A belt at the left end of a solar-panel brush head needs a cover against fingers and spray. Datum: top of the beam's left end, mid-width; x to the right, y rearward, z up, in mm.

- The beam is 40 x 20. The drive plate fills x 0 to 12 and reaches forward to y -23.5.
- M4 threads in that plate: outer face at y 0, z -61; rear edge (y 17.6) at x 6, z -28. The first starts at x 3, under a wheel leg that lies flush in the face and has a slot for the screw.
- Left of x 0 the belt drive reaches x -22.8, y -22.7, z 21.6 and z -120.
- The plate's front corner is cut away just under the beam. A 35 mm washer behind the belt's idler covers that place, at x -1.5 to -0.5, centred on y -5.2, z -21.5.
- From x 3.3 a bearing cap reaches z 26.8; from x 8 the plate reaches z 27.8.
- The motor lies to the right of the plate, with its axis at y 0, z 9.8: 36 across from x 12, and 42 from x 45.
- A motor housing starts at x 49: walls at y -26 and 30, roof at z 39.5, and a 6 mm lip under this cover's roof.
- The cover slides off leftward.
- Sun and water; must drain.
- 200 a year.

At 200 a year a mould for this deep, uneven shape would weigh on every cover, so it is printed in ASA, which stands sunlight. It prints standing on its closed end, with 2 mm walls, and needs support under the inner wall, which juts 11 mm in from the rear.

The outer wall lies at x -26, which leaves 1.2 mm over the furthest screw head. The roof is low over the pulley, at z 25.5, and ramps up between x -3 and 17 to clear the plate's top edge and meet the housing at z 39.5. The cover ends 0.3 mm short of the housing, and the housing's lip closes that seam down to z 20; below that the gap stays open.

An inner wall beside the drive plate shuts the belt case, together with the plate and the idler's washer. Its opening lets the pulleys and the tight belt through, so the cover slides straight off. The bottom narrows to an 18 mm keel with a 3 mm drain at the lowest point. One screw runs through a 9 mm boss into the plate's face, and the other through a lug on its rear edge.

The part in build123d (millimetres):

```python
"""Side cover."""

from build123d import *

BEAM_W = 40
BEAM_H = 20
BEAM_WALL = 2
BEAM_Z = 152  # its middle, above the glass
BEAM_TOP = BEAM_Z + BEAM_H / 2
BEAM_ROOM_W = BEAM_W - 2 * BEAM_WALL
AXIS_Z = 60
PLATE_T = 12
TONGUE_PLAY = 0.4
PLATE_W = BEAM_ROOM_W - TONGUE_PLAY
PULLEY_FLANGE_D = 36
IDLER_V = 80.5
COVER_WALL, COVER_FRONT, COVER_REAR, COVER_OUT = 2, -26, 30, -26
EAVES, ROOF, FACET, HOOD_HEM = 26, 39.5, 12, -1.5
SIDE_TOP, SIDE_FOOT, SIDE_KEEL, KEEL_W = 25.5, -112, -125, 18
RAMP, RAMP_BLEND = (-3, 17), 8  # the roof rises between these, and is blended at each break
SEAM = 49
SEAM_GAP = 0.3
COVER_SCREW, EDGE_SCREW, EDGE_LUG = 41, 74, 10  # into the drive plate's face and its rear edge, above the roller's axis
RIM_EYE, RIM_GAP = PULLEY_FLANGE_D + 2, 34  # what the belt case's inner wall leaves open for pulley and belt
APRON_FRONT = COVER_FRONT + COVER_WALL + 0.5
APRON_LAP = 1
CLEARANCE = {3: 3.4, 4: 4.5, 5: 5.5, 6: 6.6}
X, Y, Z = Vector(1, 0, 0), Vector(0, 1, 0), Vector(0, 0, 1)
ON_BASE = (Align.CENTER, Align.CENTER, Align.MIN)
CUT = Mode.SUBTRACT


def at(point, up=Z, across=None):
    """The place at a point, with its z along up and its x along across."""
    return Location(Plane(origin=point, z_dir=up, x_dir=across))


def rod(d, start, way, length, mode=Mode.ADD):
    with Locations(at(start, way)):
        Cylinder(d / 2, length, align=ON_BASE, mode=mode)


def block(xs, ys, zs, mode=Mode.ADD):
    with Locations([tuple(sum(span) / 2 for span in (xs, ys, zs))]):
        Box(*[abs(b - a) for a, b in (xs, ys, zs)], mode=mode)


PLATE_REAR = PLATE_W - BEAM_ROOM_W / 2
COVER_SECTION = [(COVER_REAR, SIDE_FOOT + 6), (COVER_REAR, EAVES), (COVER_REAR - FACET, ROOF), (COVER_FRONT + FACET, ROOF),
                 (COVER_FRONT, EAVES), (COVER_FRONT, SIDE_FOOT), (-KEEL_W / 2, SIDE_KEEL), (KEEL_W / 2, SIDE_KEEL)]


def cover_section(bottom, inset=0.0, x=0.0):
    with BuildSketch(Plane.YZ.offset(x)) as section:
        Polygon(*COVER_SECTION, align=None)
        if inset:
            offset(amount=-inset, kind=Kind.INTERSECTION)
        with Locations((0, bottom)):
            Rectangle(200, 300, align=(Align.CENTER, Align.MIN), mode=Mode.INTERSECT)
    return section.sketch


def side_cover_body(inset):
    points = [(2 * SEAM, SIDE_KEEL), (2 * SEAM, ROOF), (RAMP[1], ROOF), (RAMP[0], SIDE_TOP), (COVER_OUT + 8, SIDE_TOP),
              (COVER_OUT, SIDE_TOP - 4.5), (COVER_OUT, SIDE_KEEL + 3), (COVER_OUT + 3, SIDE_KEEL)]
    with BuildPart() as body:
        extrude(cover_section(SIDE_KEEL - 1, inset), 3 * SEAM, both=True)
        with BuildSketch(Plane.XZ) as front:
            Polygon(*points, align=None)
            fillet([v for v in front.vertices() if COVER_OUT < v.X < SEAM and v.Y > 0], RAMP_BLEND)
            if inset:
                offset(amount=-inset, kind=Kind.INTERSECTION)
        extrude(amount=2 * COVER_REAR, both=True, mode=Mode.INTERSECT)
    return body.part


axis, under_beam, front_in = AXIS_Z - BEAM_TOP, -BEAM_H - 2, COVER_FRONT + COVER_WALL
beside_beam, plate_face, end = BEAM_W / 2 + 0.5, -SEAM_GAP, SEAM - SEAM_GAP
with BuildPart() as cover:
    add(side_cover_body(0))
    add(side_cover_body(COVER_WALL), mode=CUT)
    block((end, 200), (-50, 50), (-200, 50), CUT)
    block((plate_face, 200), (-50, 50), (-200, HOOD_HEM), CUT)
    # The front wall runs on over the edge of the drive plate
    block((plate_face, PLATE_T - 1.5), (COVER_FRONT, front_in), (SIDE_FOOT, under_beam))
    block((plate_face, PLATE_T + 0.5), (COVER_FRONT, front_in), (axis + 16, axis + 47))
    # A bead along the hood's hem, and a ledge to the beam on each side
    block((plate_face, end), (COVER_FRONT - 0.5, COVER_FRONT), (HOOD_HEM, 2))
    for wall, side in ((COVER_FRONT, -1), (COVER_REAR, 1)):
        block((plate_face - COVER_WALL, end), (wall, side * beside_beam), (HOOD_HEM, HOOD_HEM + COVER_WALL))
    # An inner wall shuts the belt case round the drive plate
    with BuildSketch(Plane.YZ.offset(plate_face - COVER_WALL)):
        Polygon(*COVER_SECTION, align=None)
        with Locations((0, HOOD_HEM)):
            Rectangle(200, 300, align=(Align.CENTER, Align.MAX), mode=Mode.INTERSECT)
        with Locations((0, axis)):
            Circle(RIM_EYE / 2, mode=CUT)
            Rectangle(RIM_GAP, 300, align=(Align.CENTER, Align.MIN), mode=CUT)
        # Its front edge passes the belt at the idler's full throw
        edge = [(-RIM_EYE / 2, HOOD_HEM), (APRON_FRONT, -BEAM_H), (APRON_FRONT + APRON_LAP, axis + IDLER_V / 2), (-RIM_EYE / 2, axis)]
        Polygon((0, axis), (0, HOOD_HEM), *edge, align=None, mode=CUT)
    extrude(amount=COVER_WALL)
    rod(9, (0, 0, axis + COVER_SCREW), -X, -COVER_OUT - 1)
    rod(CLEARANCE[4], (0, 0, axis + COVER_SCREW), -X, -COVER_OUT, CUT)
    # A lug lies on the drive plate's rear edge
    lug = axis + EDGE_SCREW
    block((plate_face, PLATE_T), (PLATE_REAR, COVER_REAR), (lug - EDGE_LUG / 2, lug + EDGE_LUG / 2))
    rod(CLEARANCE[4], (PLATE_T / 2, 0, lug), Y, COVER_REAR, CUT)
    drain = (COVER_OUT / 2, 0, SIDE_KEEL - 2)
    rod(6, drain, Z, 3)
    rod(3, drain, Z, 5, CUT)

result = cover.part
```
